Join a stepper motor's shaft to a ball screw, with no backlash and nothing that wears. The part also has to centre the motor on the screw, because the motor's plate floats until the joint is tight.

Take the screw's end as x = 0. Its plain 8 mm journal is free from x = −16, where a bearing support stands, up to x = 0. The motor's 5 mm shaft comes from the other side, with its tip at x = 0.8 and a flat (4.5 mm across) over its first 15 mm. The motor plate's face is at x = 18. A fixed foot lies 19 mm below the axis.

Torque is 0.52 N m in both directions, at up to 600 rpm. The part should find its own position along the screw, and a repairer must be able to release either shaft separately with a hex key. 1,200 are needed each year.

A one-piece clamp coupling has no insert and no play. It is turned from 6061-T6 bar, 20 mm in diameter and 23 mm long, with both bores made in one chucking so that they share an axis. That is what lets it centre the motor.

The 8 mm bore is 10 mm deep, and its floor stops on the screw's end, which sets the position. The 5 mm bore takes the motor's shaft over about 12 mm.

A 0.8 mm slit runs the full length on one side. A cross cut at mid-length, taken 1 mm past the axis, separates the two clamps, so each shaft can be released by itself. The metal left behind it carries the torque.

Each half has one M2.5 screw, 6.2 mm off the axis. At 0.7 N m it pulls about 1,400 N, and on the smaller shaft that holds roughly 0.15 × 1,400 × 5 mm = 1.05 N m, twice the motor's torque. The surface is tumbled and left bright.

CAD program (FreeCAD, mm):

```python
"""Coupling. Its z runs along the brief's x, toward the motor; z = 0 is the 8 mm bore's mouth, at the brief's x = -10."""

import FreeCAD as App
import Part
from FreeCAD import Vector

EDGE = 0.3                      # broken edges and hole mouths
LEAD_IN = 0.5                   # mouths of seats
M2_5 = 2.5
M2_5_CLEAR = 2.7
M2_5_SINK = 5
DRIVE_D = 8
COUPLING_D = 20
COUPLING_L = 23
COUPLING_DEEP = 10              # the screw's bore, whose floor stops on the screw's end; the motor's takes the rest
SLIT_W, CROSS_CUT_PAST = 0.8, 1
CLAMP_OFFSET, CLAMP_SEAT, CLAMP_PITCH = 6.2, 3, 12.5
CLAMP_Z = ((COUPLING_L - CLAMP_PITCH) / 2, (COUPLING_L + CLAMP_PITCH) / 2)
SHAFT_D = 5


def hole(*steps, mouth=EDGE, point=False):
    """The room of a stepped hole under z = 0: (diameter, depth) from the mouth down, with a drill's point or a flat floor."""
    radius = steps[0][0] / 2
    outline, top = [(0, 0), (radius + mouth, 0)], mouth
    for d, depth in steps:
        outline += [(d / 2, -top), (d / 2, -depth)]
        top = depth
    outline.append((0, -top - point * 0.182 * steps[-1][0]))
    points = [Vector(x, 0, z) for x, z in dict.fromkeys(outline)]
    profile = Part.Face(Part.makePolygon(points + points[:1]))
    return profile.revolve(Vector(0, 0, 0), Vector(0, 0, 1), 360)


coupling = Part.makeCylinder(COUPLING_D / 2, COUPLING_L)
coupling = coupling.makeChamfer(EDGE, [e for e in coupling.Edges if type(e.Curve) == Part.Circle])

bore = hole((DRIVE_D, COUPLING_DEEP), mouth=LEAD_IN)
coupling = coupling.cut(bore.rotated(Vector(0, 0, 0), Vector(1, 0, 0), 180))

shaft = hole((SHAFT_D, COUPLING_L), mouth=LEAD_IN)      # NEMA 17 shaft
coupling = coupling.cut(shaft.translated(Vector(0, 0, COUPLING_L)))

clamp = hole((M2_5_SINK, COUPLING_D / 2 - CLAMP_SEAT), (M2_5_CLEAR, COUPLING_D / 2), (M2_5, COUPLING_D), mouth=0)
clamp = clamp.rotated(Vector(0, 0, 0), Vector(1, 0, 0), -90)
for z in CLAMP_Z:
    coupling = coupling.cut(clamp.translated(Vector(CLAMP_OFFSET, COUPLING_D / 2, z)))

slit = Part.makeBox(COUPLING_D, SLIT_W, COUPLING_L, Vector(0, -SLIT_W / 2, 0))
coupling = coupling.cut(slit)

cross_cut = Part.makeBox(2 * COUPLING_D, COUPLING_D, SLIT_W,
                         Vector(-COUPLING_D, -CROSS_CUT_PAST, (COUPLING_L - SLIT_W) / 2))
coupling = coupling.cut(cross_cut)                      # lets each half clamp by itself

result = coupling.removeSplitter()
Part.show(result)
```
